This part shuts the service opening in the front of a vehicle's hull and carries the safety scanner that watches the floor ahead. Taken from the centre of the 430 × 256 mm opening, the hull's 4 mm end plate has eight M4 threads at the corners and side middles of a rectangle of 449 × 275 mm, and its edges lie 266 mm to each side and about 155 mm above and below. The scanner weighs 0.8 kg, stands 80 mm out, and has M5 threads in its back 28 mm to each side at heights of -108 and -82 mm, with a 16 mm plug between them at -95 mm; it must keep its aim over ramps and sills, and 100 hatches a year are needed.

A flat sheet is enough, because the scanner's weight acts close to the lower screws. At 0.8 kg and 40 mm out it turns the sheet with only 0.3 N m, and its own lower screws sit 30 mm above the hatch's bottom row.

The hatch is cut by laser from 2 mm DC01, 468 × 294 mm, so it overlaps the opening by 19 mm all round and stays inside the end plate. It weighs about 2.2 kg, and 3 kg with the scanner, which is screwed on first; one hand holds that while the other sets the screws.

Eight 4.5 mm holes meet the hull's threads, and four of 5.5 mm take the scanner's screws from behind. A 20 mm hole lets the 16 mm plug through, so the scanner comes away with the hatch once its cable is unplugged.

The model, in build123d:

```python
"""Hull hatch.

y is the height above the floor, and the opening's centre lies at y = 240. The scanner sits on the face z = 0; z runs into the hull.
"""

from build123d import *

CLEAR = {3: 3.4, 4: 4.5, 5: 5.5, 6: 6.6, 8: 9, 10: 11, 12: 13.5}
HATCH, HATCH_Z, HATCH_LAP, HATCH_T = (430, 256), 240, 19, 2  # the opening's size, its centre's height, the overlap and the sheet's thickness
GUARD_Z = 120
GUARD_PLUG = (25, 16, 18)
GUARD_SCREWS = [(x, z) for x in (-28, 28) for z in (12, 38)]
DOWN = (Align.CENTER, Align.CENTER, Align.MAX)


def level(points, z):
    return [Pos(x, y, z) for x, y in points]


def holes(places, d, depth):
    with Locations(*places):
        Cylinder(d / 2, depth, align=DOWN, mode=Mode.SUBTRACT)


HATCH_SCREWS = [(i * (HATCH[0] + HATCH_LAP) / 2, HATCH_Z + k * (HATCH[1] + HATCH_LAP) / 2) for i in (-1, 0, 1) for k in (-1, 0, 1) if i or k]

with BuildPart() as hatch:
    with BuildSketch():
        with Locations((0, HATCH_Z)):
            RectangleRounded(*[size + 2 * HATCH_LAP for size in HATCH], 8)
    extrude(amount=HATCH_T)
    holes(level(HATCH_SCREWS, HATCH_T), CLEAR[4], HATCH_T)
    holes([Pos(x, GUARD_Z + z, HATCH_T) for x, z in GUARD_SCREWS], CLEAR[5], HATCH_T)
    holes([Pos(0, GUARD_Z + GUARD_PLUG[0], HATCH_T)], GUARD_PLUG[1] + 4, HATCH_T)

result = hatch.part
```
